Two of these, 8,000 a year, hold a moulded breaker in front of a feeder unit's back panel, one behind each end. From the breaker's centreline (x right) and the rear of the insulating sheet on its back (y back), two M4 screws come from the front at x ±12.7, and the panel's face lies at y 71.5, with M5 thread-rolling screws from behind at x -30 and 8, all at one height; another bracket at the breaker's front takes the 220 N of a forced handle, but 25 mm off its line, which leaves 220 x 25/120 = 46 N of push or pull on each support. On the upper one, 14 mm above the screws, stands a brace for the supply leads, with 4.2 mm screws from below at x/y 4.6/33.8 and 19.5/21.3, and 2.4 mm pegs at -1.7/39.1 and 12.1/27.5.

Each support is a channel, 85 mm long and 71.5 deep, with both 22 mm flanges turned down so that its top stays flat for the lead brace. The lower support does without a brace but has the same holes: one piece for both places brings the number to 8,000 a year, enough for a progressive die.

The 46 N act 13 mm below the middle of the web, which bends at 46 x 13/(74 x 2²/6) = 12 MPa across its holes. The 2 mm sheet serves the threads: with a 1.3 mm collar it gives each M5 screw 3.3 mm. The breaker's M4 screws go into self-clinching nuts in the front flange, as nobody can hold a loose nut behind the breaker.

The brace's pegs have 2.6 mm holes and its screws 4.5 mm holes, so the pegs locate it. Galvanised DX51D needs no coating after forming, and its bare zinc keeps the earth path through the screws.

The model, in FreeCAD:

```python
"""Breaker support."""

import FreeCAD as App
import Part
from FreeCAD import Vector
from math import cos, radians, sin

T = 2
BEND = 2 * T
M3 = 3
M4 = 4
M5 = 5
M6 = 6
CLEAR = {M3: 3.4, M4: 4.5, M5: 5.5, M6: 6.6}
PILOT, COLLAR = 4.5, 1.3  # collars for the frame's M5 thread-rolling screws
CLINCH = {M3: (4.2, 6.3, 1.5), M4: (5.4, 7.9, 2), M5: (6.4, 8.7, 2)}
DEPTH = 195
PAN_Y = DEPTH - BEND
BREAKER_Y = 118
POLE = 25.4
POLES = (-POLE, 0, POLE)
MOUNT_Y = 60
MOUNTS = [(i * POLE / 2, j * MOUNT_Y) for j in (1, -1) for i in (-1, 1)]
SHEET_T = 1.5
SUPPORT_X, SUPPORT_FLANGE, SUPPORT_DROP = (-46, 39), 22, 14
SUPPORT_DEPTH = PAN_Y - BREAKER_Y - SHEET_T
SUPPORT_HOLES = [(-37, 50), (29, 40), (29, 57)]
SUPPORT_SCREWS = (-30, 8)
STRAP_T = 2
STRAP_Z = 12
LEAD_CORE = 3.3
LEAD_LEAN = 40
LEAD_SEAT = STRAP_Z + STRAP_T + LEAD_CORE / 2
LANES = [x * cos(radians(LEAD_LEAN)) for x in POLES]
BRACE_AT = 42
BRACE_SCREWS = [(LANES[0] + way * LANES[2] / 2, 0) for way in (-1, 1)]
BRACE_PEGS = [(-37.5, 0), (LANES[0], 0)]
BRACE_PEG_HOLE = 2.6


def swung(point, angle, about=(0, 0)):
    """A point of a piece that is turned by angle about its origin, which lies at about."""
    c, s = cos(radians(angle)), sin(radians(angle))
    return about[0] + point[0] * c - point[1] * s, about[1] + point[0] * s + point[1] * c


BRACE_FOOT = swung((0, BRACE_AT), -LEAD_LEAN, (0, -SHEET_T - LEAD_SEAT))  # on the breaker support


def block(inset, radius):
    """The support's envelope, inset at the front, back and top, with its two long top edges rounded."""
    box = Part.makeBox(
        SUPPORT_X[1] - SUPPORT_X[0],
        SUPPORT_DEPTH - 2 * inset,
        SUPPORT_FLANGE - inset,
        Vector(SUPPORT_X[0], inset, -SUPPORT_FLANGE),
    )
    edges = [e for e in box.Edges if e.BoundBox.ZMin > -inset - 0.01 and e.BoundBox.XLength > 1]
    return box.makeFillet(radius, edges)


support = block(0, BEND).cut(block(T, BEND - T))

# Holes through the top
holes = [(8, at) for at in SUPPORT_HOLES]
# For the lead brace, which stands on the upper support
for d, centres in ((CLEAR[M4], BRACE_SCREWS), (BRACE_PEG_HOLE, BRACE_PEGS)):
    holes += [(d, swung(at, -LEAD_LEAN, BRACE_FOOT)) for at in centres]
cuts = [Part.makeCylinder(d / 2, 3 * T, Vector(x, y, -2 * T)) for d, (x, y) in holes]

# Clinch holes through the front flange
for x, _ in MOUNTS[:2]:
    cuts.append(Part.makeCylinder(CLINCH[M4][0] / 2, 3 * T, Vector(x, -T, -SUPPORT_DROP), Vector(0, 1, 0)))

# Pilot holes through the back flange, drawn out to collars on its inner face
rings = []
for x in SUPPORT_SCREWS:
    base = Vector(x, SUPPORT_DEPTH - T - COLLAR, -SUPPORT_DROP)
    rings.append(Part.makeCylinder((PILOT + T) / 2, COLLAR, base, Vector(0, 1, 0)))
    cuts.append(Part.makeCylinder(PILOT / 2, COLLAR + T, base, Vector(0, 1, 0)))

support = support.multiFuse(rings).cut(cuts).removeSplitter()

result = support
Part.show(result)
```
